- Works in a 20 H8 anodised aluminium bore under 10 bar from either side, 15 bar at proof. It must never touch the bore itself.
- Front: rod with a 9.98 mm shoulder and a 6.97 mm spigot that passes through. The spigot's end is formed into a head, 8.2 mm across at the top of its 90° underside.
- Round it: one stock double-acting seal, groove 14 mm root × 2.5 mm, and one split guide ring, 18 mm inside × 2.5 mm wide, loaded with up to 73 N. The rod's other bearing lies in front.
- In each end face: an elastic ring whose foot is 16 mm across and narrows to 15.4 mm at 0.8 mm height.
- Every millimetre lengthens the cylinder; stay under 9.5 mm.
- 10,000 a year.

All features are round, so I turn it from 6061-T6 bar. The hole, both grooves and the face for the rod's shoulder come from one chucking and run true to each other. At 19.5 mm it clears the bore by 0.25 mm a side, and only ring and seal touch.

From the rear face come a 0.8 mm land, the 2.6 mm guide groove, another 0.8 mm land, then the seal groove. That puts the guide ring as far from the rod's front bearing as it can go. The length comes to 8.4 mm.

Each face has a dovetail recess, 16 mm at the floor and 15.4 mm at the mouth, so the elastic rings snap in without glue. The web between them is 6.8 mm, countersunk at the rear for the rod's head.

The price of the short length is the land in front of the seal, 0.9 mm thick at its root. At 10 bar it bends at roughly 40 MPa, to be proved by cycling.

The part in OpenSCAD (millimetres):

```openscad
// Piston. z = 0 is its rear face.

$fn = 96;

BORE = 20;  // H8, Ra 0.4, anodised and greased for life
CHAMFER = 0.3;  // lead-in of the pieces that go into each other
SPIGOT_HOLE = 7;  // H7
RIVET_SINK = 8.2;
PISTON_D = 19.5;
PISTON_L = 8.4;
LAND = 0.8;  // beside a groove
GUIDE_ROOT = 18;
GUIDE_GROOVE = 2.6;
SEAL_ROOT = 14;  // groove of a stock pneumatic Z seal for a bore of 20
SEAL_GROOVE = 2.5;
RECESS_D = 16;  // dovetail that holds a cushion
RECESS_MOUTH = 15.4;
RECESS_DEPTH = 0.8;
TOOL_RADIUS = 0.2;  // left in turned inside corners
GUIDE_AT = LAND;  // at the rear end, as far from the bush as it can be
SEAL_AT = GUIDE_AT + GUIDE_GROOVE + LAND;
eps = 0.01;

module rounded(r) {
    offset(r = r) offset(delta = -r) children();
}

module blank() {
    r = PISTON_D / 2;
    polygon([
        [0, 0], [r - CHAMFER, 0], [r, CHAMFER],
        [r, PISTON_L - CHAMFER], [r - CHAMFER, PISTON_L], [0, PISTON_L]
    ]);
}

module groove(root, at, width) {
    translate([root / 2, at]) square([(BORE - root) / 2, width]);
}

// The dovetail's flanks run on below the face, so that only its inside corners are round.
module recess() {
    r = RECESS_D / 2;
    low = RECESS_MOUTH - r;
    rounded(TOOL_RADIUS)
        polygon([[-low, -RECESS_DEPTH], [low, -RECESS_DEPTH], [r, RECESS_DEPTH], [-r, RECESS_DEPTH]]);
}

// Countersunk for the rivet at the rear, chamfered for the spigot at the front.
module spigot_hole() {
    r = SPIGOT_HOLE / 2;
    sink = RIVET_SINK / 2;
    rear = RECESS_DEPTH;
    front = PISTON_L - RECESS_DEPTH;
    polygon([
        [-eps, rear - eps], [sink + eps, rear - eps], [r, rear + sink - r],
        [r, front - CHAMFER], [r + CHAMFER + eps, front + eps], [-eps, front + eps]
    ]);
}

rotate_extrude()
    difference() {
        blank();
        groove(GUIDE_ROOT, GUIDE_AT, GUIDE_GROOVE);
        rounded(TOOL_RADIUS) groove(SEAL_ROOT, SEAL_AT, SEAL_GROOVE);
        recess();
        translate([0, PISTON_L]) mirror([0, 1]) recess();
        spigot_hole();
    }
```
